At each end of a mobile robot one part carries a control panel, a camera, a small circuit board and a lidar, 800 a year in all. From the chassis plate's top and the plane of the panel's four screw bosses, the panel's centre is 78 mm up, with bosses at ±50 and ±14 mm, two buttons at ±35 mm whose backs need 27 mm, and a 30 x 18 mm camera between them on M3 screws at ±16 mm in height. The lidar's seat lies 134 mm up, with M4 screws at ±14 mm, 27.5 mm behind that plane; the chassis has M5 threads at ±54 mm, 21.5 mm behind; the board's four M3 posts stand on an 84 x 17 mm rectangle centred 18 mm behind; a bumper cable with a 14 mm grommet passes 30 mm up, and a hand may strike the stop button with 200 N.

The neighbours need three faces: a foot on the chassis, an upright behind the panel and a level tab for the lidar. One sheet bent twice into a C gives all three and keeps panel, camera and lidar in line. It is 3 mm S235, laser-cut, bent, tapped and powder coated.

The upright is 124 mm wide, enough for panel and foot screws, and narrows to 46 mm at the lidar's tab. It has 29 mm holes for the buttons' backs, a 31 x 19 mm camera window and a 14 mm cable hole.

A blow on the stop button gives 200 N x 78 mm = 15.6 N m at the foot. The button sits 35 mm off centre, so the nearer screw takes 89/108 = 82% of it, 12.9 N m. Over its half of the foot, (62 - 5.5) x 3²/6 = 85 mm³, that is about 152 MPa, below the yield of 235.

Camera and board posts screw into threads in the sheet. The board's two front threads start 2 mm from the foot's bend, which would pull holes cut beforehand out of round, so these two are drilled and tapped after bending, from below. The lidar's tab takes two pressed-in M4 nuts, so its seat can be set from above.

The part in CadQuery (millimetres):

```python
"""Sensor bracket. z = 0 is the ground, 36 below the chassis plate's top; the panel's bosses end at y = -285.5, and +y leads behind them."""

import cadquery as cq

NOSE_Y = -318
PANEL_Y = -316
PANEL_Z = 114
PANEL_DEEP = 20
PANEL_T = 2.5
PANEL_BOSS = 8
PANEL_SCREWS = [(x, y) for x in (-50, 50) for y in (-14, 14)]
BUTTON_X = 35
WINDOW_W = 30
WINDOW_H = 18
FLOOR_Z = 28
FLOOR_T = 8
FLOOR_TOP = FLOOR_Z + FLOOR_T
END_BOARD_PITCH = (84, 17)
END_BOARD_Y = -267.5
BRACKET_W, BRACKET_T, BRACKET_FOOT_Y, BRACKET_TOP, BRACKET_TAB_W, BRACKET_TAB_Y = 124, 3, -253, 170, 46, -250
BRACKET_Y = PANEL_Y + PANEL_DEEP + PANEL_T + PANEL_BOSS
BRACKET_SCREWS = [(x, -264) for x in (-54, 54)]
SEAT_SCREWS = [(x, -258) for x in (-14, 14)]
CAMERA_PITCH = 32
LEAD_HOLE = 14
LEAD_Z = 66
CLEAR = {3: 3.4, 4: 4.5, 5: 5.5, 6: 6.6, 8: 9}
CLINCH = {4: (5.4, 7.9), 5: (6.4, 8.7)}  # self-clinching nuts: shank, body


def grid(dx, dy):
    return [(x * dx / 2, y * dy / 2) for x in (-1, 1) for y in (-1, 1)]


SIDES = (1, -1)  # above and below the camera's centre
CAMERA_SCREWS = [(0, s * CAMERA_PITCH / 2) for s in SIDES]
END_BOARD_SCREWS = [(x, END_BOARD_Y + y) for x, y in grid(*END_BOARD_PITCH)]

# the bent sheet: foot, upright and tab
back = BRACKET_Y + BRACKET_T
section = [
    (BRACKET_FOOT_Y, FLOOR_TOP),
    (BRACKET_Y, FLOOR_TOP),
    (BRACKET_Y, BRACKET_TOP),
    (BRACKET_TAB_Y, BRACKET_TOP),
    (BRACKET_TAB_Y, BRACKET_TOP - BRACKET_T),
    (back, BRACKET_TOP - BRACKET_T),
    (back, FLOOR_TOP + BRACKET_T),
    (BRACKET_FOOT_Y, FLOOR_TOP + BRACKET_T),
]
bracket = (
    cq.Workplane("YZ")
    .polyline(section)
    .close()
    .extrude(BRACKET_W / 2, both=True)
    .edges("|X")
    .edges(">>Y[1]")
    .fillet(BRACKET_T)  # inside of the bends
    .edges("|X")
    .edges("<Y")
    .fillet(2 * BRACKET_T)  # outside of the bends
)

# the outline seen from the front, narrowing to the tab
half = [(BRACKET_W / 2, FLOOR_Z), (BRACKET_W / 2, PANEL_Z + 24), (BRACKET_TAB_W / 2, BRACKET_TOP - 18), (BRACKET_TAB_W / 2, BRACKET_TOP + 1)]
outline = cq.Workplane("XZ").polyline(half + [(-x, z) for x, z in half[::-1]]).close().extrude(-NOSE_Y)
bracket = bracket.intersect(outline)

# openings in the upright
openings = (
    cq.Sketch()
    .rect(WINDOW_W + 1, WINDOW_H + 1)
    .vertices()
    .fillet(3)
    .reset()
    .push([(BUTTON_X, 0), (-BUTTON_X, 0)])
    .circle(14.5)
    .reset()
    .push(PANEL_SCREWS)
    .circle(CLEAR[3] / 2)
    .reset()
    .push(CAMERA_SCREWS)
    .circle(3 / 2)
    .reset()
    .push([(0, LEAD_Z - PANEL_Z)])
    .circle(LEAD_HOLE / 2)
    .reset()
)
bracket = bracket.cut(cq.Workplane("XZ", origin=(0, back, PANEL_Z)).placeSketch(openings).extrude(BRACKET_T))

# holes in the foot and the tab
for d, spots, z in ((CLEAR[5], BRACKET_SCREWS, FLOOR_TOP), (3, END_BOARD_SCREWS, FLOOR_TOP), (CLINCH[4][0], SEAT_SCREWS, BRACKET_TOP - BRACKET_T)):
    bracket = bracket.cut(cq.Workplane("XY", origin=(0, 0, z)).pushPoints(spots).circle(d / 2).extrude(BRACKET_T))

result = bracket
```
